When our tow tractor steers, a sleeved bundle of motor leads flexes between the turning motor and the frame. We need the fixed end's support. It stands on the drive deck, a 19 mm steel plate that may be tapped; heights are from the deck's top, and the other sizes from the tractor's centre plane.

The bundle is 24 mm thick and runs fore and aft, 278 mm out and 84 high. A bought lined clip holds it. The clip's flat back lies 14.3 mm from the bundle's centre, and its M5 screw sits 19.5 mm to one side. Two deck screws with 24 mm washers stand 254 mm out; their centres are 40 mm behind and 74 ahead of the clip. The deck ends at 270 mm. The leads may tug with 100 N any way, with every steering movement. 200 a year.

A bent strip gives both faces that are needed: one to bolt down and one for the clip. It is laser-cut from 4.8 mm S355, folded once and zinc plated.

The upright's outer face is 263.7 mm from the centre plane, 14.3 short of the bundle, so the clip lies flat. It also stays inside the deck's edge. The M5 thread is tapped straight into the upright, 19.5 mm below the bundle, so there is no nut to hold.

The strip is 44 mm wide and begins 22 mm behind the clip, which leaves 6 mm to the nearer washer. The foot runs inward to 205 mm. Two M8 screws, 24 mm apart, hold it and stop it twisting.

A sideways tug of 100 N acts 79 mm above the foot: 7.9 N m on 44 x 4.76² / 6 = 166 mm³, or 48 MPa. That is modest for a load that repeats with every turn.

The part in build123d (millimetres):

```python
"""Lead post. It stands on the drive deck, and holds the fixed end of the motor leads.

x points to the tractor's right from its centre plane, y forward from its rear face, and z up from the floor; the deck's top lies at z = 456.05.
"""

import math
from build123d import *

T5 = 4.76
T19 = 19.05
CLIP_LINER = 2.3
CLIP_EAR = 7.5
LID_Z = 380
LID_T = 19  # the gearbox lid under the deck; it counts here only toward the deck's height
LID_TOP = LID_Z + LID_T
SLEW = (210, 380, 37)
SLEW_STEP = 3
STEER_Z = LID_TOP + SLEW[2]
REGISTER = 2
DRIVE_DECK = STEER_Z + SLEW_STEP - REGISTER
DRIVE_DECK_TOP = DRIVE_DECK + T19
LOOP_BUNDLE = 24
LEAD_POST_CLIP, LEAD_POST_Y, LEAD_POST_TOP, LEAD_POST_TOE, LEAD_POST_SCREWS = (278, 1050, 540), (1028, 1072), 552, 205, [(225, 1038), (225, 1062)]
LEFT = (-1, 0, 0)
UP = (0, 0, 1)
ON_BASE = (Align.CENTER, Align.CENTER, Align.MIN)


def run_through(*corners, closed=False):
    """The edges through (u, v), in order; a third number rounds that corner, or chamfers it if negative."""
    at, ends, edges = [Vector(c[0], c[1]) for c in corners], [], []
    for k, (corner, p) in enumerate(zip(corners, at)):
        size = corner[2] if len(corner) > 2 else 0
        back, ahead = (at[k - 1] - p).normalized(), (at[(k + 1) % len(at)] - p).normalized()
        half = math.radians(back.get_angle(ahead)) / 2
        leg = size / math.tan(half) if size > 0 else -size
        crest = p + (back + ahead).normalized() * (size / math.sin(half) - size) if size > 0 else None
        ends.append((p + back * leg, crest, p + ahead * leg))
    for k, (start, crest, end) in enumerate(ends):
        if (end - start).length > 1e-6:
            edges.append(Edge.make_line(start, end) if crest is None else Edge.make_three_point_arc(start, crest, end))
        following = ends[(k + 1) % len(ends)][0]
        if (closed or k + 1 < len(ends)) and (following - end).length > 1e-6:
            edges.append(Edge.make_line(end, following))
    return edges


def path(*corners, closed=False):
    return Wire(run_through(*corners, closed=closed))


def outline(*corners):
    """A face inside such corners."""
    area = sum(a[0] * b[1] - a[1] * b[0] for a, b in zip(corners, corners[1:] + corners[:1]))
    return Face(path(*(corners if area > 0 else corners[::-1]), closed=True))


def beside(corners, gap):
    """The same run of corners, gap further to its left."""
    at, moved = [Vector(c[0], c[1]) for c in corners], []
    ways = [(b - a).normalized() for a, b in zip(at, at[1:])]
    for corner, p, a, b in zip(corners, at, [ways[0], *ways], [*ways, ways[-1]]):
        p += Vector(-a.Y - b.Y, a.X + b.X) * (gap / (1 + a.dot(b)))
        moved.append((p.X, p.Y, corner[2] - math.copysign(1, a.cross(b).Z) * gap) if len(corner) > 2 else (p.X, p.Y))
    return moved


def strip(thickness, *corners):
    """The section of a folded strip: the corners and radii are those of its right-hand face."""
    return outline(*corners, *beside(corners, thickness)[::-1])


def on(point, way):
    """A place at a point, with its z along a way."""
    return Location(Plane(point, z_dir=way))


def rods(d, points, way, length, mode=Mode.ADD):
    with Locations(*[on(p, way) for p in points]):
        Cylinder(d / 2, length, align=ON_BASE, mode=mode)


def holes(d, points, way, depth):
    rods(d, points, way, depth, Mode.SUBTRACT)


def level(points, z):
    return [(x, y, z) for x, y in points]


LOOP_EAR, LOOP_RISE = LOOP_BUNDLE / 2 + CLIP_EAR, LOOP_BUNDLE / 2 + CLIP_LINER
LEAD_POST_X = LEAD_POST_CLIP[0] - LOOP_RISE

rear, front = LEAD_POST_Y
with BuildPart() as post:
    with BuildSketch(Plane.XZ.offset(-front)):
        add(strip(T5, (LEAD_POST_TOE, DRIVE_DECK_TOP), (LEAD_POST_X, DRIVE_DECK_TOP, 2 * T5 + 1), (LEAD_POST_X, LEAD_POST_TOP)))
    extrude(amount=front - rear)
    holes(9, level(LEAD_POST_SCREWS, DRIVE_DECK_TOP), UP, T5)
    holes(5, [(LEAD_POST_X, LEAD_POST_CLIP[1], LEAD_POST_CLIP[2] - LOOP_EAR)], LEFT, T5)

result = post.part
```
